A clear film overlay, 34 x 78 x 0.125 mm, covers the keys, lamps and display of a small instrument. This part bonds it into a recess 0.25 mm deep. Positions are x, y from the overlay's centre, in mm.

- Round keys at (±6.3, 12) and (-6.3, -30.2), each in a relief 11.3 across. The film must flex freely over them.
- An oval key, 15.5 x 7.5, at (6.3, -9.2), with the same need. Its hole is 0.2 larger all round, and its relief 1.5 larger, so 18.5 x 10.5.
- Lamp holes, 3.2 across, at x -6.3, y 0, -6.1, -12.2 and -18.3, and at (6.3, -30.2). Light must pass.
- A display, 21 x 7.6 visible, at (0, 28), under a loose pane of 24 x 10.6 that this part must also hold.
- The overlay's edges must not lift when wiped. Rooms at 4 to 40 °C.
- 2,000 a year.

The recess less the film leaves 0.125 mm, so I choose clear double-sided PET tape of that thickness, cut with a steel-rule die. Outline and windows come from one stroke, with 0.5 mm corners, save two blunt ones in the oval key's window, which are left sharp.

The upper two keys share one window, 27 x 14 mm. Separate windows would leave a strip only 1.3 mm wide between their reliefs. The lower round key has a window of 15 x 13 mm. Clear tape stays over the lamps, which adds bonded area and still passes light.

The display window matches the visible 21 x 7.6 mm, so the tape grips the pane by 1.5 mm all round.

At least 3 mm of tape remains along the long edges to resist wiping, except beside the oval key. An 18 x 14 mm window alone would stop at x 14, and the tape would lap about 0.25 mm over the end of the key's hole. The key's relief runs on to x 15.55, so the tape would bridge 1.55 mm of it, where the film must be free. The window therefore also takes in the relief's 18.5 x 10.5 mm oval, centred on the key. Over about 6 mm of its length the edge strip is narrower than 3 mm, down to 1.45 mm at the oval's tip, but it loses no bond to the cover, as the tape cut away there would only span the relief.

The model, in OpenSCAD:

```openscad
// Overlay tape. Double-sided; its windows leave the overlay free over the keys and clear over the display.

$fn = 96;

FILM_T = 0.125;
OVERLAY_W = 34;
OVERLAY_L = 78;
OVERLAY_Y = 27.5;
LCD_Y = 55.5;
WINDOW_L = 21;
WINDOW_W = 7.6;
KEY_X = 6.3;
TIME_Y = 39.5;
OVAL_KEY = [KEY_X, 18.3];
OVAL_L = 15.5;
OVAL_W = 7.5;
RELIEF_W = 1.5;  // the cover's relief round the key
KEY_WINDOWS = [[0, TIME_Y, 27, 14], [5, OVAL_KEY[1], 18, 14], [-KEY_X, -2, 15, 13]];  // free of adhesive
CORNER_R = 0.5;

// A rounded rectangle, centred on the origin.
module rounded_rectangle(x, y, r) {
    offset(r = r)
        square([x - 2 * r, y - 2 * r], center = true);
}

linear_extrude(FILM_T)
    difference() {
        rounded_rectangle(OVERLAY_W, OVERLAY_L, CORNER_R);
        for (w = concat(KEY_WINDOWS, [[0, LCD_Y, WINDOW_L, WINDOW_W]]))
            translate([w[0], w[1] - OVERLAY_Y])
                rounded_rectangle(w[2], w[3], CORNER_R);
        // the oval key's relief runs on past its window
        translate([OVAL_KEY[0], OVAL_KEY[1] - OVERLAY_Y])
            scale([OVAL_L / 2 + RELIEF_W, OVAL_W / 2 + RELIEF_W])
                circle(r = 1);
    }
```
